We need 150,000 a year of the outer half shell of a toy robot's right forearm. Take the elbow axis at the arm's mid-plane as datum. The upper arm is 15 mm wide with a round end of 8 mm radius, and must swing 60 degrees and stop. The inner half carries the elbow's journal, whose end lies 7.8 mm out and has a 4.9 mm socket, 1.2 mm deep; 2.6 mm screws come through it there and at 31 mm below the elbow. The fist turns on a 10 mm peg along the forearm, in a bearing from 43.7 to 48 mm below the elbow that the halves share; a 13 mm collar sits above it, with a lug that sweeps 9.3 mm from the peg's axis as the fist turns 90 degrees each way. An O-ring of 1.5 mm cord in the peg's groove, 11 mm across, rubs in the bearing and holds the fist where it is set. Launchers and shields of up to 40 g plug in from outside, 16 mm below the elbow, on a 5 mm peg. Children twist and drop it.

Drops and twisting suit ABS, moulded as a shell with 1.5 mm walls. The wrist is thicker: 2.6 to 3.2 mm round its cuff, and 4.3 mm in the solid block over the bearing. That block cools last, so it sets the cycle and can leave a sink mark on the cuff. Both must change before the mould is made; the model below still has the thick walls and the solid block. The cuff's own walls must come down to 1.8 mm, by a larger core. That core can't reach over the bearing, so the block must be hollowed from outside, by a notch in the cuff's end that is open toward the fist. A notch 10.8 mm wide and 2.5 mm along the forearm, with a floor that follows the bore 1.8 mm above it, leaves 1.8 mm behind it and at each side. Parting the forearm on its mid-plane lets the two halves trap both joints, so neither needs a pin.

At the elbow a screw boss ends in a spigot that enters the journal's socket and centres the halves. Three small pads, 7.5 mm out, bear on the side of the upper arm. The opening for the upper arm is a fork cut to its 60 degree sweep, and the fork's edges are the stops. At the wrist a half bore of 10.4 mm gives the peg 0.2 mm all round and squeezes its O-ring by 0.3 mm.

The accessory socket is 5 mm at its floor, opens slightly outward for draft, and is over 6 mm deep, with its own wall behind it so that the peg can't reach the inside. A plain hole of this size wouldn't grip: a 5 mm peg has no interference at the floor and 0.14 mm of play at the mouth, so a launcher or shield could drop out. Three narrow ribs along the wall therefore reach in to a 4.8 mm circle at the floor. They lean back toward the mouth, so that the peg starts freely and is gripped in the deepest 3.6 mm. These flatten with use, so moulded samples must show that a child can push the peg in, and that the socket still holds 40 g after many pluggings. Other ribs stand 1.8 mm past the seam, inside the other half's wall, to keep the edges in line when the arm is squeezed.

The model, in CadQuery:

```python
"""Right forearm outer.

The origin is the elbow axis at the arm's mid-plane; X runs to the rear and Y up, so that "below the elbow" is -Y.
The forms are drawn with their outside toward +Z; the last step mirrors them, so that the finished piece's outside faces -Z.
"""

import math
import cadquery as cq

WALL, LIMB_WALL = 1.8, 1.5  # the second for the curved shells of legs and forearms
DRAFT = 1.5
BOSS_DRAFT = 0.6
SHUT_OFF = 3.5  # lean of a window's edge where core and cavity shut on each other
SKIRT = 14  # how far the forms run on under the parting
LEAD_IN = 0.4  # chamfer on spigots, journals, sockets and eyes
SEAM_RIB, SEAM_RIB_DEEP, SEAM_TAB, SEAM_PLAY, SEAM_STAGGER = 1.1, 2.2, 1.8, 0.12, 2.5  # ribs that interlock the walls along a seam
PILOT = 2.1
BOSS = 5.6
SPIGOT = 4.6
SOCKET = 1.2  # depth to which a boss enters the tube that it is screwed to
ELBOW_RANGE = 60
UPPER_ARM_HALF = 7.5
UPPER_ARM_R = 8
FOREARM_ROWS = [(-42, -15.3, 14.3, 14.3, 4.5, 4.5, 4.5, 4.5), (-32, -16, 15, 15, 5, 5, 5, 5), (-20, -18, 17, 17.3, 6, 6, 6, 6), (-8, -18, 19, 19, 7, 7, 7, 7), (3, -17, 19, 17.7, 6, 6, 6, 6), (13, -13, 17, 13.5, 4, 4, 4, 4)]
FOREARM_SIDE = [(-25, -41), (25, -41), (25, 0), (14, 10.3, 3), (-6, 10.3, 6), (-15, 3.5, 6), (-25, -14)]
FOREARM_PAD, FOREARM_PLATE = [(-19.6, -19), (-14, -19), (-14, 0), (-17.6, 0), (-19.6, -6)], [(-8, -31), (7, -31), (10, -12), (6, 1), (-5, 1), (-9.5, -12)]
CUFF, WRIST, CUFF_TOP = (-17.5, 16.5), -48, -39.5
FOREARM_SCREW, TOOL_SOCKET, TOOL_PEG = (0, -31), (0, -16), 5  # the socket takes the peg of a launcher or shield
TOOL_GRIP, TOOL_RIB = 4.8, 0.6  # the circle that the socket's round ribs reach in to at its floor, and their diameter there
FOREARM_SEAM = [((0, -26), 180), ((0, -26), 0), ((0, -4), 0)]
WRIST_PEG, WRIST_BEARING = 10, 4.6


def moved_in(points, by):
    """The corners of an anticlockwise polygon whose sides are each moved inward by their own distance."""
    lines = []
    for a, b, d in zip(points, points[1:] + points[:1], by):
        way = (b - a) / abs(b - a)
        lines.append((a + 1j * way * d, way))
    return [p + u * ((q - p) * v.conjugate()).imag / (u * v.conjugate()).imag for (p, u), (q, v) in zip(lines[-1:] + lines, lines)]


def rim(outline, less, z):
    """A closed wire at height z, less inside an anticlockwise outline of (x, y) or (x, y, corner radius)."""
    points = [complex(*p[:2]) for p in outline]
    points, corners, edges = moved_in(points, [less] * len(points)), [], []
    at = lambda p: cq.Vector(p.real, p.imag, z)
    for k, (p, given) in enumerate(zip(points, outline)):
        come, go = p - points[k - 1], points[(k + 1) % len(points)] - p
        turn = math.atan2((go / come).imag, (go / come).real)
        radius = max(given[2] - less * math.copysign(1, turn), 0.3) if len(given) > 2 else 0
        back = min(radius * math.tan(abs(turn) / 2), 0.48 * abs(come), 0.48 * abs(go))
        a, b = p - come / abs(come) * back, p + go / abs(go) * back
        corners.append((a, (a + b) / 2 + (p - (a + b) / 2) * math.cos(turn / 2) / (1 + math.cos(turn / 2)), b))
    for (a, middle, b), following in zip(corners, corners[1:] + corners[:1]):
        if a != b:
            edges.append(cq.Edge.makeThreePointArc(at(a), at(middle), at(b)))
        edges.append(cq.Edge.makeLine(at(b), at(following[0])))
    return cq.Wire.assembleEdges(edges)


def slab(outline, top=70, base=2 - SKIRT, less=0, draft=DRAFT, at=0, bevel=(0, 0)):
    """A drafted prism that has its outline at height at. A negative draft widens it upward; bevel is (inward, down)."""
    lean = lambda z: less + (z - at) * math.tan(math.radians(draft))
    levels = [(lean(base), base), (lean(top - bevel[1]), top - bevel[1])] + [(lean(top) + bevel[0], top)] * (bevel[1] > 0)
    return cq.Workplane(obj=cq.Solid.makeLoft([rim(outline, d, z) for d, z in levels], True))


def oblong(x0, x1, y0, y1):
    return [(x0, y0), (x1, y0), (x1, y1), (x0, y1)]


def post(place, d, start, end, draft=BOSS_DRAFT):
    """A round post or hole along Z, d across at start, that narrows toward end. A negative draft widens it."""
    high = end - start
    return cq.Workplane(obj=cq.Solid.makeCone(d / 2, d / 2 - high * math.tan(math.radians(draft)), high, cq.Vector(*place, start), cq.Vector(0, 0, 1)))


def peg(place, d, start, end, draft=BOSS_DRAFT):
    """A post with a lead-in at its end."""
    tip = d / 2 - abs(end - start) * math.tan(math.radians(draft))
    return (
        cq.Workplane("XZ", origin=(*place, 0))
        .polyline([(0, start), (d / 2, start), (tip, end - math.copysign(LEAD_IN, end - start)), (tip - LEAD_IN, end), (0, end)])
        .close()
        .revolve(360, (0, 0), (0, 1))
    )


def seat(start, way, d, long):
    """A round seat that lies in the parting."""
    return cq.Workplane(cq.Plane((*start, 0), (0, 0, -1), (*way, 0))).circle(d / 2).extrude(long)


def turned(point, centre, angle):
    angle = math.radians(angle)
    p = complex(*centre) + (complex(*point) - complex(*centre)) * complex(math.cos(angle), math.sin(angle))
    return p.real, p.imag


def row_at(rows, y):
    """The row at y, on curves that pass through the given rows and never overshoot them."""
    rates = [[(v - u) / (b[0] - a[0]) for u, v in zip(a, b)] for a, b in zip(rows, rows[1:])]
    slopes = [rates[0], *([2 * p * q / (p + q) if p * q > 0 else 0 for p, q in zip(a, b)] for a, b in zip(rates, rates[1:])), rates[-1]]
    k = sum(r[0] <= y for r in rows[1:-1])
    h = rows[k + 1][0] - rows[k][0]
    t = (y - rows[k][0]) / h
    return [(1 + 2 * t) * (1 - t) ** 2 * a + t * (1 - t) ** 2 * h * p + t * t * (3 - 2 * t) * b + t * t * (t - 1) * h * q for a, b, p, q in zip(rows[k], rows[k + 1], slopes[k], slopes[k + 1])]


def facets(rows, y, draft):
    """The six corners of a half section: foot, flank, chamfer, crown, chamfer, flank, foot."""
    before, (_, x0, x1, high, c0, c1, e0, e1), after = (row_at(rows, y + d) for d in (-1, 0, 1))
    lean0, lean1 = (math.tan(math.radians(draft)) * math.hypot(1, (after[i] - before[i]) / 2) for i in (1, 2))
    return [complex(x1 + lean1 * SKIRT, -SKIRT), complex(x1 - lean1 * (high - e1), high - e1), complex(x1 - lean1 * (high - e1) - c1, high),
            complex(x0 + lean0 * (high - e0) + c0, high), complex(x0 + lean0 * (high - e0), high - e0), complex(x0 - lean0 * SKIRT, -SKIRT)]


def hull(rows, less=0, crisp=(3, 3, 3), draft=3):
    """A smooth half body along Y, less inside the rows (y, x0, x1, height, chamfers along x at x0 and x1, chamfers down at x0 and x1).
    crisp: how flat its flanks, chamfers and crown are, from 1 (round) up."""
    low, high, net = rows[0][0], rows[-1][0], []
    count = round((high - low) / 2)
    for y in (low + (high - low) * k / count for k in range(count + 1)):
        before, shape, after = (facets(rows, y + d, draft) for d in (-2, 0, 2))
        drifts = [(after[n] + after[n + 1] - before[n] - before[n + 1]) / 8 * abs(shape[n + 1] - shape[n]) / (shape[n + 1] - shape[n]) for n in range(5)]
        corners = moved_in(shape, [less * math.hypot(1, drift.imag) for drift in drifts] + [0])
        under = lambda foot, knee: knee + (foot - knee) * min(2 * max(knee.imag, 0.5) / (knee.imag + SKIRT), 0.9)
        corners, line = [under(corners[0], corners[1]), *corners[1:5], under(corners[5], corners[4]), corners[5]], [corners[0]]
        for a, b, n in zip(corners, corners[1:], (*crisp, *crisp[1::-1], 1)):
            line += [a + (b - a) * m / n for m in range(n)]
        line.append(corners[-1])
        for _ in range(2):  # round the corners off
            line = [line[0], *(a + (b - a) * t for a, b in zip(line, line[1:]) for t in (0.25, 0.75)), line[-1]]
        net.append([cq.Vector(p.real, y, p.imag) for p in line])
    skin = cq.Face.makeSplineApprox(net, tol=0.15, minDeg=3)
    edges = sorted(skin.Edges(), key=lambda e: e.Center().y)
    ends, feet = edges[::3], edges[1:3]
    bases = [cq.Edge.makeLine(end.startPoint(), end.endPoint()) for end in ends]
    flats = [cq.Face.makeFromWires(cq.Wire.assembleEdges(loop)) for loop in (*zip(ends, bases), [*feet, *bases])]
    return cq.Workplane(obj=cq.Solid.makeSolid(cq.Shell.makeShell([skin, *flats])).fix())


def below(level=0):
    """All that lies under a flat parting."""
    return cq.Workplane(origin=(-300, -300, level - 80)).box(600, 800, 80, centered=False)


def roof(form, place):
    """The height of a form's upper face."""
    line = cq.Edge.makeLine(cq.Vector(*place, -50), cq.Vector(*place, 100))
    return max(v.Z for v in line.intersect(form.val()).Vertices())


def seam_ribs(room, spots):
    """Ribs on the wall whose ends stand past the parting, just inside the other half's wall.
    Those of the two halves lie side by side, so that neither wall can slip past the other."""
    ribs = []
    plan = lambda out, less=0: oblong(less - SEAM_RIB_DEEP, out, less - SEAM_RIB / 2, SEAM_RIB / 2 - less)
    for start, way in spots:
        ray = cq.Vector(math.cos(math.radians(way)), math.sin(math.radians(way)), 0)
        start = cq.Vector(*start, 0.2) + ray.cross(cq.Vector(0, 0, SEAM_STAGGER))
        line = cq.Edge.makeLine(start, start + ray * 60)
        hit = max(line.intersect(room.val()).Vertices(), key=lambda v: (v.Center() - start).Length)
        normal = min(room.val().Faces(), key=lambda f: f.distance(hit)).normalAt(hit.Center())
        wall = cq.Location(cq.Plane((hit.X, hit.Y, 0), (normal.x, normal.y, 0), (0, 0, 1)))
        tab = cq.Solid.makeLoft([rim(plan(-SEAM_PLAY - LEAD_IN, 0.04), 0, -SEAM_TAB), rim(plan(-SEAM_PLAY), 0, 0)], True)
        ribs += [slab(plan(0.7), 45, 0, draft=-0.5).val().moved(wall), tab.moved(wall)]
    return cq.Workplane().newObject(ribs)


def boss_posts(place, level=0):
    """A screw boss that ends at level, with the spigot that enters the other half."""
    return post(place, BOSS, level, 60, -BOSS_DRAFT).union(peg(place, SPIGOT + 0.06, level + 1, level - SOCKET, 0.55))


def boss_hole(room, place, level=0):
    tip = level - SOCKET
    return post(place, PILOT + 0.1, tip - 1, min(roof(room, place) - 0.6, tip + 21), 0.55)


r = UPPER_ARM_R + 0.25
fork = [(r, 20), (-32, 20), turned((-r, 30), (0, 0), ELBOW_RANGE), turned((-r, 0), (0, 0), ELBOW_RANGE), (r, 0)]
joint = -UPPER_ARM_HALF - 0.3

outside = (
    hull(FOREARM_ROWS)
    .union(hull(FOREARM_ROWS, -0.8).intersect(slab(FOREARM_PLATE, 43, 1, at=15, draft=2)))
    .intersect(slab(FOREARM_SIDE, 30))
    .union(slab(FOREARM_PAD, 8, draft=4, bevel=(0.8, 0.8)))
    .union(
        slab(oblong(*CUFF, WRIST - 8, CUFF_TOP + 8), 17.3, draft=3, bevel=(5, 5))
        .intersect(slab(oblong(-30, 30, WRIST, CUFF_TOP), 20, draft=1))
    )
    .cut(post(TOOL_SOCKET, TOOL_PEG, 12, 25, -BOSS_DRAFT))
)
for a in (60, 180, 300):  # these grip the peg
    outside = outside.union(post(turned((TOOL_SOCKET[0] + (TOOL_GRIP + TOOL_RIB) / 2, TOOL_SOCKET[1]), TOOL_SOCKET, a), TOOL_RIB, 11.8, 16.5, DRAFT))

room = (
    hull(FOREARM_ROWS, LIMB_WALL)
    .intersect(slab(FOREARM_SIDE, 30, less=WALL))
    .union(
        slab(oblong(CUFF[0] + 2.6, CUFF[1] - 2.6, WRIST - 8, CUFF_TOP + 8), 14.2, draft=3, bevel=(4, 4))
        .intersect(slab(oblong(-30, 30, WRIST + WALL, CUFF_TOP - WALL), 20, draft=1))
    )
    .union(slab(oblong(-11, 10, WRIST + 3, CUFF_TOP + 3), 11, draft=1, bevel=(2, 2)))
)

inside = (
    room
    .union(below())
    .union(slab(fork, UPPER_ARM_HALF + 0.4, less=0.1, draft=SHUT_OFF, at=UPPER_ARM_HALF))
    .cut(slab(oblong(-WRIST_PEG / 2 - 2.2, WRIST_PEG / 2 + 2.2, WRIST - 1, WRIST + WRIST_BEARING - 0.3), 30, 0, draft=-0.6))  # the wrist's bearing
    .cut(seam_ribs(room, FOREARM_SEAM))
    .cut(boss_posts(FOREARM_SCREW))
    .cut(boss_posts((0, 0), -joint))
    .cut(post(TOOL_SOCKET, TOOL_PEG + 3, 10.4, 30, -BOSS_DRAFT))
)
for a in (0, 180, 270):  # the upper arm rubs on these
    inside = inside.cut(post(turned((5.9, 0), (0, 0), a), 2.4, UPPER_ARM_HALF, 30, -BOSS_DRAFT))
inside = (
    inside
    .union(boss_hole(room, FOREARM_SCREW))
    .union(boss_hole(room, (0, 0), -joint))
    .union(seat((0, WRIST - 3), (0, 1), WRIST_PEG + 0.4, WRIST_BEARING + 4))
)

result = outside.cut(inside).mirror("XY")
```
